If a robot's elbow drive fails, a block on the lower arm must run into crushable aluminium tubes under the upper arm. Design that block. The datum is the elbow's axis, at the level of the lower arm's flat steel top. The gap between the arms is 25 mm, and a round boss fills it to a radius of 83 mm, or 80 mm in the lowest 5 mm. On either side, two Ø18 tubes strike the block at radii of 114 and 140 mm, 12.5 mm above the arm. Halfway through their crush, their end faces lie on a line through the elbow's axis, 9° from the arm's centreline. Each tube pushes with up to 15 kN. The block survives a crash and only the tubes are renewed. 60 a year.

A tube folds evenly only if it is met squarely, so both flanks of the block lie on radii through the elbow's axis, 9° either side of the centreline. Seen from above, it is a wedge 38 mm wide at its middle.

Its height is 22 mm: enough to cover the tubes, whose upper edge lies at 21.5 mm, with 3 mm left under the upper arm. Its length of 66 mm runs from radius 87 to 153 mm, which clears the boss and extends 4 mm past the outer tube.

The wedge is laser-cut from 22 mm S355 plate and welded to the arm. Two tubes bring 30 kN at 12.5 mm, or 375 N m; on the 66 x 38 mm foot that is only about 24 MPa. The welds bear more. The tubes' lower edge lies 3.5 mm above the arm, so the fillets along the flanks have legs of 3 mm; those across the ends have 6 mm. Even alone, the two flank fillets, with throats of 2.1 x 66 mm, would see 107 MPa from the push and 70 MPa from the moment, together about 130 MPa, where S355 allows some 240 MPa. The steel stays elastic, and the aluminium takes the energy.

The model, in build123d:

```python
"""Fold dog. The origin is the middle of its foot, on the arm's top, 120 mm out from the elbow's axis; +X points away from that axis, +Z up."""

import math
from build123d import *

FOLD_T = 22
FOLD_DOG_L = 66
FOLD_DOG_W = 38
FOLD_DOG_TAPER = 9


def prism(points, z0, z1, plane=Plane.XY, mode=Mode.ADD):
    with BuildSketch(plane.offset(z0)) as outline:
        Polygon(*points, align=None)
    extrude(outline.sketch, z1 - z0, dir=plane.z_dir, mode=mode)


def tapered(length, width, angle, height):
    """A block of that width at its middle, whose flanks open toward +X."""
    flare = length / 2 * math.tan(math.radians(angle))
    prism([(i * length / 2, j * (width / 2 + i * flare)) for i, j in ((-1, -1), (1, -1), (1, 1), (-1, 1))], 0, height)


with BuildPart() as p:
    tapered(FOLD_DOG_L, FOLD_DOG_W, FOLD_DOG_TAPER, FOLD_T)

result = p.part
```
